- This part lies between a rigid nylon plate and the skin on the back of a hand, all day, with sweat and daily washing.
- The plate's underside is a cylinder of 144.8 mm radius. In plan, with y toward the wrist, it has two round lobes of 9.6 mm radius at (10.5, -2) and (-10.5, 2.3), a waist, and a rear part 49.6 mm wide from y = 40, narrowing to 46.8 mm at y = 77.
- Each lobe has an open pocket, 12.4 mm across, with a loose steel nut that must not fall out before its screw is fitted.
- Over 84° at its front, each lobe is cut back to 7.3 mm radius, where a steel hinge swings close above the liner.
- On each side, from y = 44 to 72, the underside is cut away from 15.25 mm off the middle out to the edge, as a recess for the end of a wrist strap.
- A 6 mm spigot passes through at (0, 26.5) when the hand is on display.
- It must come off for service.
- Make 100 a year.

Skin contact and sweat call for closed-cell silicone foam, and a self-adhesive back lets a clinic peel it off and replace it. I choose 2.5 mm, thick enough to pad the plate's edges without lifting the plate far off the hand.

The outline follows the plate. At the lobes it has a radius of 10.6 mm, 1 mm or more past the nylon, so the hard edge there doesn't meet the skin. Along the sides and rear of the wide part it stays 0.6 mm inside, where an overhanging edge could catch and peel. At each strap recess its side still hangs free for 28 mm, held only at the recess's two ends and along its inner edge. It runs unbroken under both pockets, so it also keeps the nuts in.

With adhesive all over its back, though, it would stick to the loose nuts and to the straps, and could catch on the hinges at the front of the lobes. So the cutting file has score lines in the release film, round a 13 mm disc under each pocket and a piece as large as the recess under each strap end. Left on, these pieces would come loose in the wash, so they are peeled off first and the adhesive there is dusted with talc; then the rest of the film comes off. Once the liner is on, the adhesive that still shows at the lobes is dusted too. In front of each pocket the plate has a rim only 1.1 mm wide, and a 13 mm disc leaves 0.8 mm of it to stick to.

The only hole is 6.6 mm, for the spigot. Foam of one thickness can be laser-cut flat with no tool, and it takes the plate's gentle arch when it is pressed on.

The model, in build123d, with the film's score lines drawn beside the solid:

```python
"""Liner, in its place under the plate: x and y are the plate's, and z = 0 is the top of the plate's crown, 5.2 above its underside."""

import math
from build123d import *

ARCH_R = 150
PLATE_T = 5.2
NOTCH_R = 1.3
INDEX_AT, MIDDLE_AT = (10.5, -2), (-10.5, 2.3)
WAIST_X, WING_Y, WING_X, REAR_X, REAR_Y = 16.6, 40, 24.8, 23.4, 77
WING_R = 1.8
REAR_R = 6
LINER_T, LINER_LOBE_R, LINER_WAIST_R, LINER_INSET = 2.5, 10.6, 6, 0.6
POST_AT = (0, 26.5)
SOCKET_D = 6.6
SCORE_D = 13  # round each nut pocket, which is 12.4 across
RECESS_X, RECESS_FRONT, RECESS_REAR = 15.25, 44, 72  # the plate's strap recesses, open at the sides


def polar(r, degrees):
    return Vector(r, 0).rotate(Axis.Z, degrees)


def heading(v):
    return math.degrees(math.atan2(v.Y, v.X))


def blended(sketch, radius):
    """The outline with its inside corners rounded."""
    return Face(sketch.face().outer_wire().offset_2d(radius).offset_2d(-radius))


def disc(at, radius):
    with BuildSketch() as sketch, Locations(at):
        Circle(radius)
    return sketch.sketch


def arch(depth):
    """All that lies further than depth under the plate's back."""
    with BuildPart() as part:
        with BuildSketch(Plane.XZ):
            with Locations((0, -ARCH_R)):
                Circle(ARCH_R - depth)
        extrude(amount=100, both=True)
    return part.part


def plate_plan(lobe_r, waist_r, wing):
    """Two lobes, a waist, and on each side the corners (x, y, radius) of the wing."""
    corners = [(WAIST_X, WING_Y, waist_r), *wing]
    corners += [(-x, y, r) for x, y, r in reversed(corners)]
    with BuildSketch() as plan:
        with BuildLine():
            sides = []
            for way, (x, y) in ((1, INDEX_AT), (-1, MIDDLE_AT)):
                reach = Vector(way * WAIST_X - x, WING_Y - y)
                sides.append(Vector(x, y) + polar(lobe_r, heading(reach) - way * math.degrees(math.acos(lobe_r / reach.length))))
            FilletPolyline(sides[0], *((x, y) for x, y, _ in corners), sides[1], radius=[r for *_, r in corners])
            Polyline(sides[1], MIDDLE_AT, INDEX_AT, sides[0])
        make_face()
        with Locations(INDEX_AT, MIDDLE_AT):
            Circle(lobe_r)
    return blended(plan.sketch, NOTCH_R)


def liner_plan():
    with BuildSketch() as plan:
        add(plate_plan(LINER_LOBE_R, LINER_WAIST_R, [(WING_X - LINER_INSET, WING_Y, WING_R), (REAR_X - LINER_INSET, REAR_Y - LINER_INSET, REAR_R)]))
        add(disc(POST_AT, SOCKET_D / 2), mode=Mode.SUBTRACT)
    return plan.sketch


def score_lines():
    """Where the release film is scored, but not the foam: under the nuts, and under the straps out past the liner's edge."""
    with BuildLine() as lines:
        for at in (INDEX_AT, MIDDLE_AT):
            CenterArc(at, SCORE_D / 2, 0, 360)
        for way in (1, -1):
            Polyline((way * WING_X, RECESS_FRONT), (way * RECESS_X, RECESS_FRONT), (way * RECESS_X, RECESS_REAR), (way * WING_X, RECESS_REAR))
    return lines.line


with BuildPart(mode=Mode.PRIVATE) as cut:
    with BuildSketch():
        add(liner_plan())
    extrude(amount=-15)
    add(arch(PLATE_T), mode=Mode.INTERSECT)
with BuildPart() as liner:
    thicken(cut.faces().filter_by(GeomType.CYLINDER).sort_by(SortBy.AREA)[-1], -LINER_T)

# The cutting file, seen from the film's side: what is cut through, and what is scored.
cut_lines, film_scores = liner_plan(), score_lines()

result = liner.part
```
